At the foot of a folding camera mast, one part joins the boom to its pivot and to the actuator that raises it through 97°. With the pivot as origin and the boom pointing forward: two side plates stand 42 mm apart, each with a 16 mm pin reaching 14 mm inward, running in flanged bushes 18 mm outside with 1 mm flanges. The boom is a tube of bore 36 mm whose end lies 20 mm ahead of the pivot; two M4 screws enter it from below, 27 and 37 mm ahead. The actuator's eye, 20 mm wide on a 10 mm pin, sits 40.5 mm behind and 48.5 below, and pulls with up to 1,000 N. A 5.5 mm cable comes from behind through an M10 gland and on into the boom. Rain and mud reach everything outside; the boom opens into a gearmotor's housing at its far end, so its inside must stay dry. Needed: 12 a year.

Pivot, lever, tube joint and cable way meet in a space about the size of a fist, so I mill them as one piece of 6061-T6. Welding would pull the pivot bores out of line.

The body is 39.6 wide. With two bush flanges it makes 41.6 between the plates and turns with 0.4 mm of play. The pins' ends stay 14 mm apart, so an 8.5 mm bore runs between them, from the gland's M10 thread at the back to the boom. The bushes have no seals, and a single 18 mm bore right through the body would cross the cable's and let water into the boom. So each bush has a blind bore of its own, 13.5 deep: a pin enters it by 13 at most, and 2 mm of metal stays between it and the cable's bore. The gland's thread goes in on flange sealant.

A spigot 35.8 across and 24 long fills the tube's end and holds the M4 threads. It goes in on a film of flange sealant, because rain would otherwise creep into the boom through the 0.1 mm gap round it. The M4 holes open into the cable's bore, so their screws are set with thread locker, which seals them.

The lever is forked, 20.4 mm open for the eye, which loads both arms evenly. Each is 9.6 thick and at least 20 deep. The pull acts 25 mm from the fork's root: 25 N m over 1,280 mm³ is about 20 MPa. A set screw from below locks the pin. Inside corners between lever and body are rounded at 7 mm.

CAD program (OpenSCAD, mm):

```openscad
// Boom root. The pivot is the x axis and the boom points along -y; the forked lever takes the actuator's rod.

$fn = 96;
eps = 0.01;

// Rotations that point a cylinder along each way
LEFT = [0, 90, 0];
RIGHT = [0, -90, 0];
REAR = [-90, 0, 0];
FRONT = [90, 0, 0];
DOWN = [180, 0, 0];

LEAD_IN = 0.5;
BOOM_D = 40;
BOOM_WALL = 2;
BUSH_D = 18;
PIVOT_DEPTH = 13.5;  // blind, so that rain that passes the bushes can't reach the cable's bore
ROOT_W = 39.6;
ROOT_YS = [-20, 22];
ROOT_ZS = [-22, 24];
LEVER = [40.5, -48.5];  // folding takes 94 mm of the actuator's 100 mm stroke, and the switches that end its travel are set to that on the bench
LEVER_R = 10;
FORK_W = 20.4;
SPIGOT_D = BOOM_D - 2 * BOOM_WALL - 0.2;
SPIGOT_L = 24;
ROOT_BORE = 8.5;
EYE_PIN_D = 10;
ROD_SCREW_X = (FORK_W + ROOT_W) / 4;
BOOM_SCREW_YS = [ROOT_YS[0] - 17, ROOT_YS[0] - 7];

// A hole that starts at a point and runs along way.
module drill(point, way, diameter, depth) {
    translate(point) rotate(way) translate([0, 0, -eps])
        cylinder(d = diameter, h = depth + eps);
}

// A fitting bore with its lead-in.
module seat(point, way, diameter, depth) {
    drill(point, way, diameter, depth);
    translate(point) rotate(way) translate([0, 0, -eps])
        cylinder(r1 = diameter / 2 + LEAD_IN + eps, r2 = diameter / 2, h = LEAD_IN + eps);
}

// The block and its lever, seen along the pivot: y to the right, z up.
module root_profile() {
    offset(r = -7) offset(delta = 7) {
        offset(r = 2) offset(delta = -2)
            translate([ROOT_YS[0], ROOT_ZS[0]])
                square([ROOT_YS[1] - ROOT_YS[0], ROOT_ZS[1] - ROOT_ZS[0]]);
        hull() {
            translate([4, -11]) circle(r = 14);
            translate(LEVER) circle(r = LEVER_R);
        }
    }
}

module boom_spigot() {
    translate([0, ROOT_YS[0] + 1, 0]) rotate(FRONT)
        cylinder(d = SPIGOT_D, h = SPIGOT_L + 1);
}

difference() {
    union() {
        rotate([90, 0, 90]) linear_extrude(ROOT_W, center = true) root_profile();
        boom_spigot();
    }

    // Fork
    translate([-FORK_W / 2, -20, -70]) cube([FORK_W, 80, LEVER[1] + 18 + 70]);

    // Pivot bushes
    seat([-ROOT_W / 2, 0, 0], LEFT, BUSH_D, PIVOT_DEPTH);
    seat([ROOT_W / 2, 0, 0], RIGHT, BUSH_D, PIVOT_DEPTH);

    // Eye pin and the screw that holds it
    drill([-ROOT_W / 2, LEVER[0], LEVER[1]], LEFT, EYE_PIN_D, ROOT_W + eps);
    drill([ROD_SCREW_X, LEVER[0], LEVER[1]], DOWN, 4, LEVER_R + 1);

    // Cable's bore, tapped at the rear
    drill([0, ROOT_YS[0] - SPIGOT_L, 0], REAR, ROOT_BORE, SPIGOT_L + ROOT_YS[1] - ROOT_YS[0] + eps);
    drill([0, ROOT_YS[1], 0], FRONT, 10, 10);

    // Boom screws
    for (y = BOOM_SCREW_YS)
        drill([0, y, 0], DOWN, 4, SPIGOT_D / 2 + eps);
}
```
